An industrial robot arm stands on a 380 mm square steel plate, 16 mm thick, which six identical bars hold 55 mm above the steel floor plate of its cell. Three bars run each way, on the plate's centre lines and 85 mm to either side of them; every bar must touch both plates along its length, so the two directions have to cross within the same 55 mm. The arm can tilt the stand with 1,764 N m, which in the worst case two outer bars 170 mm apart carry alone, and sixty bars a year are needed for indoor use.

The bars have to cross without losing contact with either plate, so each is notched to half its height and three lap the other three. One shape then serves all six: half of them are simply turned over.

I cut them by laser from 12 mm S235, which welds well to both plates, and break the edges on the mill. A bar is 372 mm long and 55 high. The notches are 12.6 mm wide, which leaves 0.3 mm on each side of the crossing bar. They are 28.5 mm deep, 1 mm more than half, so the bars rest on the plates and not on each other.

The tilting moment puts 1,764 / 0.17 = 10.4 kN on an outer bar. Along its notched edge, (372 − 3 × 12.6) × 12 = 4,010 mm² remain, so the pressure is 2.6 MPa. The bars are painted after welding.

CAD program (CadQuery, mm):

```python
"""Riser bar, drawn lying on its side: length along x, height along y with the notches open toward +y, thickness up from z = 0."""

import cadquery as cq

RISER = 380
RISER_BAR_H, RISER_BAR_T, RISER_PITCH, RISER_SLOT = 55, 12, 85, 12.6
RISER_BAR_L = RISER - 8


def make_riser_bar():
    """Notched to half its height, so that three bars lap three others."""
    notches = (
        cq.Workplane("XY", origin=(0, RISER_BAR_H / 2, 0))
        .rarray(RISER_PITCH, 1, 3, 1)
        .rect(RISER_SLOT, RISER_BAR_H + 2)
        .extrude(RISER_BAR_T)
        .edges("|Z")
        .fillet(1)
    )
    return (
        cq.Workplane("XY")
        .rect(RISER_BAR_L, RISER_BAR_H)
        .extrude(RISER_BAR_T)
        .cut(notches)
    )


result = make_riser_bar()
```
